This is the sensing element of a gauge for -1 to 24 kgf/cm²: a curved flat tube whose free end moves 3 to 4 mm over that range. It must take 30 kgf/cm² (2.94 MPa) without set. Inside are R12 and oil.

Positions are from the gauge's axis, x to the right, y up. The tube leaves a brass socket at x = -7.5, y = -34, heading left. The socket offers a flat face there, 16 x 16 mm, and 5 mm of depth for a soldered seat. After sweeping round the left and top, the tube ends at x = 24.4, y = 12.7, heading down to the right at 60° below horizontal. A soldered cap laps its last 3.5 mm. The case wall is at radius 46.5 mm; keep 2 mm clear of it. We need 10,000 a year.

The two ends fix a C of 34 mm radius over 240°, centred 7.5 mm left of the gauge's axis. Straight ends of 5 mm fit the seat and the cap, which a curved end would not.

The section is a flat oval of 14 x 3.7 mm. The 14 mm leaves about 1 mm of socket on each side of the seat. The outside runs 43.4 mm from the gauge's axis, so 3.1 mm stays free at rest.

The wall is 0.75 mm. Treated as a built-in strip 10.4 mm wide, it sees 2.94 x 10.4² / (2 x 0.75²) = 283 MPa at 30 kgf/cm². The curve adds to that, and I estimate 345 MPa in all, to be tested. A 0.6 mm wall would reach 442 MPa on the strip sum alone.

Hard-drawn phosphor bronze yields at about 450 MPa and solders well. The flattened tube is bent round one radius, then heat-treated.

CAD program (OpenSCAD, mm):

```openscad
// Bourdon tube. The origin is the centre of its C, 7.5 mm left of the gauge's axis, at half the tube's 14 mm height.

$fn = 96;

POCKET_DEPTH = 5;  // seat of the tube
TUBE_W = 3.7;
TUBE_H = 14;
TUBE_WALL = 0.75;
TUBE_CORNER = 1.8;
TUBE_R = 34;  // it uncoils by 4.1 degrees over the span, and is unstressed at zero
TUBE_ARC = 240;
TUBE_END = 5;
TIP_ANGLE = 270 - TUBE_ARC;
eps = 0.01;

module tube_section(grow) {
    corner = TUBE_CORNER + grow;
    offset(r = corner, $fn = 32)
        square([TUBE_W + 2 * grow - 2 * corner, TUBE_H + 2 * grow - 2 * corner], center = true);
}

module tube_wall() {
    difference() {
        tube_section(0);
        tube_section(-TUBE_WALL);
    }
}

module tube() {
    // root
    rotate(270)
        translate([TUBE_R, POCKET_DEPTH, 0])
            rotate([90, 0, 0])
                linear_extrude(POCKET_DEPTH + eps)
                    tube_wall();

    // bow
    rotate(TIP_ANGLE)
        rotate_extrude(angle = TUBE_ARC, $fn = 180)
            translate([TUBE_R, 0])
                tube_wall();

    // tip
    rotate(TIP_ANGLE)
        translate([TUBE_R, eps, 0])
            rotate([90, 0, 0])
                linear_extrude(TUBE_END + eps)
                    tube_wall();
}

tube();
```
